This short shaft takes the drive of a toy robot's motor down to a bevel pinion. All distances are from the motor's nose face. Inside the nose, the output hub has a square socket from 0.2 to 5 mm deep. Below the nose, a bracket from 0.1 to 9.9 mm has a 6.1 mm round bore, with a recess 7.4 mm wide in its upper face that reaches down to 1.3 mm. The pinion sits from 10.1 to 15 mm, with a square hole right through. Both square holes are 5 mm across flats, corners rounded to 5.89. Children push the shaft in by hand before the bracket goes on, and it mustn't drop out afterwards. It carries 0.15 N m at 167 rpm, and 40,000 are needed a year.

From the floor of the hub's socket to the lower face of the pinion is 20 mm, and that is the shaft's length. It is square, 4.95 mm across flats, with corners rounded to 5.9 so that it also turns freely in the bracket's round bore. Ribs on two flats make it 0.1 mm tight in hub and pinion, and both ends have a lead-in.

A collar of 7 by 0.85 mm, 14 mm from the lower end, lies in the 1.3 mm between the recess floor and the motor's nose. Once the bracket is on, the shaft can't leave either way, and no clip is needed.

Glass-filled nylon is stiff enough to carry the torque through such a thin section, and moulding forms collar and ribs in one shot. Two flutes about 1.3 mm deep keep the section even. Its twist at full torque is still to be tested.

The model, in FreeCAD:

```python
"""Axle 20. Its collar is shut in between the motor's nose and the bracket. z runs up from the shaft's lower end, 15 mm below the nose face."""

import FreeCAD as App
import Part
from FreeCAD import Vector

GRID = 10
COLLAR_D = 7
AXLE_FLATS = 5
AXLE_D = 5.9
AXLE_PLAY = 0.05  # comes off a shank's flats, so that only its corners and ribs grip
GRIP_RIB_D, AXLE_GRIP = 0.6, 0.1  # two ribs along each square shank, and their interference in its hole
FLUTE_W, FLUTE_DEEP = 1.6, 1.3
AXLE_HEAD_L = 0.85
LEAD_IN = 0.4
STUB_COLLAR_Z = 14  # from the lower end of the stub axle


def square_shank(start, end, fluted=True):
    """Axle stock along z, with a lead-in at each end and a rib on each x flat."""
    r, flats, rib = AXLE_D / 2, AXLE_FLATS - AXLE_PLAY, (AXLE_FLATS + AXLE_GRIP - GRIP_RIB_D) / 2
    length, lead = end - start, 2 * LEAD_IN
    origin, axis = Vector(0, 0, 0), Vector(0, 0, 1)

    stock = Part.makeCylinder(r, length - 2 * lead, Vector(0, 0, start + lead)).multiFuse([
        Part.makeCone(r - lead, r, lead, Vector(0, 0, start)),
        Part.makeCone(r, r - lead, lead, Vector(0, 0, end - lead)),
    ])
    stock = stock.rotated(origin, axis, 90)  # turns the seams to +y, where a flute takes them away

    square = Part.makeBox(flats, flats, length, Vector(-flats / 2, -flats / 2, start))
    grip_rib = Part.makeCylinder(GRIP_RIB_D / 2, length, Vector(-rib, 0, start))
    section = square.multiFuse([grip_rib, grip_rib.rotated(origin, axis, 180)]).removeSplitter()
    shank = stock.common(section)

    if fluted:
        w = FLUTE_W / 2
        bottom = flats / 2 - FLUTE_DEEP
        outside = flats / 2 + FLUTE_DEEP
        left, right = Vector(-w, bottom + w, start), Vector(w, bottom + w, start)
        arc = Part.Arc(left, Vector(0, bottom, start), right).toShape()
        sides = Part.makePolygon([right, Vector(w, outside, start), Vector(-w, outside, start), left])
        flute = Part.Face(Part.Wire([arc] + sides.Edges)).extrude(Vector(0, 0, length))
        shank = shank.cut([flute, flute.rotated(origin, axis, 180)])
    return shank.removeSplitter()


collar = Part.makeCylinder(COLLAR_D / 2, AXLE_HEAD_L, Vector(0, 0, STUB_COLLAR_Z))
axle = square_shank(0, 2 * GRID).fuse(collar).removeSplitter()

result = axle
Part.show(result)
```
